The bottom plate of a low driverless pallet vehicle ties its walls together and carries a 20 kg battery and the floor sensors; 200 are needed a year. With x across and y rearward from the vehicle's centre, it meets two inner walls 4.76 thick, with 40 mm tabs at x = ±142.6, y = ±90 and ±380, and side walls whose inner faces are at x = ±344, while bumpers fix at (±128, ±569), casters sweep circles of 85 radius about (±240, ±440), and drive wheels and their swinging arms fill the sides from y = -488 to 110. The arms are fitted from below with their axles, whose inner ends, 20 across, reach in to x = ±141 at y = 0. Sensors of 64 x 50 at (0, 106) and 24 x 50 at (250, 190) need 25 mm free of steel around them, tape sensors of 170 x 24 at y = ±532 need 12 mm, and collars 36 across must pass from below at (±200, 300). M4 screws hold the battery's tray at x = ±121, y = 205 and 425, three servo drives at x = 0 and ±80, y = -276 and -414, a loudspeaker at x = ±27, y = -123 and -177, the tape sensors' brackets at (±60, ±496), and a plastic pane under each floor sensor at ±68 across and ±43 along from the sensor's centre.

The casters and wheels decide the outline. A spine 304 wide passes between the caster circles, which come to x = ±155. Two wings reach the side walls only between y = 116 and 345, behind the drive wheels and ahead of the rear casters. At y = 0 a notch in each edge of the spine, 40 long and cut in to x = ±136, lets the axle's end come up with 5 mm to spare at its tip.

I cut it from 4.76 mm S235 plate by laser, since it is flat and full of openings. Slots with 0.4 mm of play take the wall tabs and set the walls square for welding.

Windows of 120 x 110 leave at least 28 mm round the two floor sensors. The tape windows, 210 x 54, leave at least 14 mm all round each tape sensor. Holes of 46 let the collars through. The bumpers get 6.6 mm holes, and small units get tapped M4 holes, countersunk from below. Seven 14 mm holes let the loudspeaker's sound out. Edges that a hand meets are broken by 0.3.

The part in CadQuery (millimetres):

```python
"""Floor. A spine under the two inner walls (webs), with two wings behind the wheels; the wheels' swinging arms come up from below beside it, and their axle ends through its notches."""

import math
import cadquery as cq

GA11 = 3.04
PLATE_5 = 4.76
CLEARANCE = {3: 3.4, 4: 4.5, 5: 5.5, 6: 6.6, 8: 9, 10: 11}  # ISO 273 medium
SIDES = (1, -1)
EDGE_BREAK, FINGER_D = 0.3, 12  # long metal blanks are brushed on both faces; the break is drawn on those that a hand meets
WIDTH = 700
MASK_T = 3
FOOT_SCREWS = (128, 569)
SIDE_X = WIDTH / 2 - MASK_T  # outer face of the side plates
SIDE_IN = SIDE_X - GA11
WEB_OUT = 145
WEB_X = WEB_OUT - PLATE_5 / 2
WING_Y, TONGUE_X, TONGUE_Y, AXLE_NOTCH = (116, 345), 152, 584, (136, 40)
TAB = 40
TAB_PLAY = 0.4
WEB_TABS = (-380, -90, 90, 380)
JACK_X = 200
JACK_Y = 300
JACK_HEAD_D = 36
BATTERY_Y = 315
TRAY_SCREWS = (121, 110)
DRIVER_X = (-80, 0, 80)
DRIVER_Y = -345
DRIVER_HOLES = 69
READER_AT = (0, 106)
STOP_SENSOR_AT = (250, 190)
SENSOR_WINDOW = (120, 110)
SENSOR_LAP = 16
TAPE_WINDOW = (210, 54)
TAPE_WINDOW_END = 560
SPEAKER_AT = (0, -150)
SPEAKER_HOLES = 27
BRACKET_Y = 520
BRACKET_SCREW = (60, 24)


def four(a, b):
    return [(i * a, j * b) for i in SIDES for j in SIDES]


def windows(w, h, r, points):
    """Cutter for windows with round corners."""
    return cq.Workplane("XY").pushPoints(points).rect(w, h).extrude(PLATE_5).edges("|Z").fillet(r)


def shifted(points, at):
    return [(at[0] + x, at[1] + y) for x, y in points]


def circle_of(pcd, count, start=0):
    return [(pcd / 2 * math.cos(math.radians(a)), pcd / 2 * math.sin(math.radians(a))) for a in range(start, start + 360, 360 // count)]


WEB_SLOTS = [(side * WEB_X, y) for side in SIDES for y in WEB_TABS]
DRIVER_SCREWS = [(x, DRIVER_Y + end * DRIVER_HOLES) for x in DRIVER_X for end in SIDES]
SENSOR_PLATE_HOLES = four((SENSOR_WINDOW[0] + SENSOR_LAP) / 2, SENSOR_WINDOW[1] / 2 - 12)
SENSOR_PLATE_SCREWS = [p for at in (READER_AT, STOP_SENSOR_AT) for p in shifted(SENSOR_PLATE_HOLES, at)]
SPEAKER_SCREWS = shifted(four(SPEAKER_HOLES, SPEAKER_HOLES), SPEAKER_AT)
TRAY_HOLES = shifted(four(*TRAY_SCREWS), (0, BATTERY_Y))
FLOOR_TAPS = [*TRAY_HOLES, *four(BRACKET_SCREW[0], BRACKET_Y - BRACKET_SCREW[1]), *DRIVER_SCREWS, *SENSOR_PLATE_SCREWS, *SPEAKER_SCREWS]
brushed = True

wings = cq.Workplane("XY").center(0, sum(WING_Y) / 2).rect(2 * SIDE_IN, WING_Y[1] - WING_Y[0]).extrude(PLATE_5)

floor = (
    cq.Workplane("XY")
    .rect(2 * TONGUE_X, 2 * TONGUE_Y)
    .extrude(PLATE_5)
    .union(wings)
    .edges("|Z")
    .filter(lambda e: abs(abs(e.Center().x) - TONGUE_X) < 0.1)
    .fillet(10)
    .cut(windows(2 * (TONGUE_X - AXLE_NOTCH[0]), AXLE_NOTCH[1], 6, [(side * TONGUE_X, 0) for side in SIDES]))
    .pushPoints(WEB_SLOTS)
    .rect(PLATE_5 + TAB_PLAY, TAB + TAB_PLAY)
    .cutBlind(PLATE_5)
    .pushPoints([(side * JACK_X, JACK_Y) for side in SIDES])
    .circle((JACK_HEAD_D + 10) / 2)  # the stop collars go in from below
    .cutBlind(PLATE_5)
    .cut(windows(*TAPE_WINDOW, 6, [(0, end * (TAPE_WINDOW_END - TAPE_WINDOW[1] / 2)) for end in SIDES]))
    .cut(windows(*SENSOR_WINDOW, 10, [READER_AT, STOP_SENSOR_AT]))
    .pushPoints(shifted([(0, 0), *circle_of(38, 6)], SPEAKER_AT))
    .circle(14 / 2)
    .cutBlind(PLATE_5)
    .pushPoints(four(*FOOT_SCREWS))
    .circle(CLEARANCE[6] / 2)
    .cutBlind(PLATE_5)
    .pushPoints(FLOOR_TAPS)
    .circle(4 / 2)
    .cutBlind(PLATE_5)
)

if brushed:
    # outline and openings, on both faces, but for holes too small for a finger
    cut_edges = floor.faces("|Z").edges().filter(lambda e: not e.IsClosed() or 2 * e.radius() > FINGER_D)
    mouths = floor.faces("<Z").edges("%CIRCLE").filter(lambda e: 2 * e.radius() < CLEARANCE[4])  # the tapped holes are countersunk from below
    floor = cut_edges.add(mouths).chamfer(EDGE_BREAK)

result = floor
```
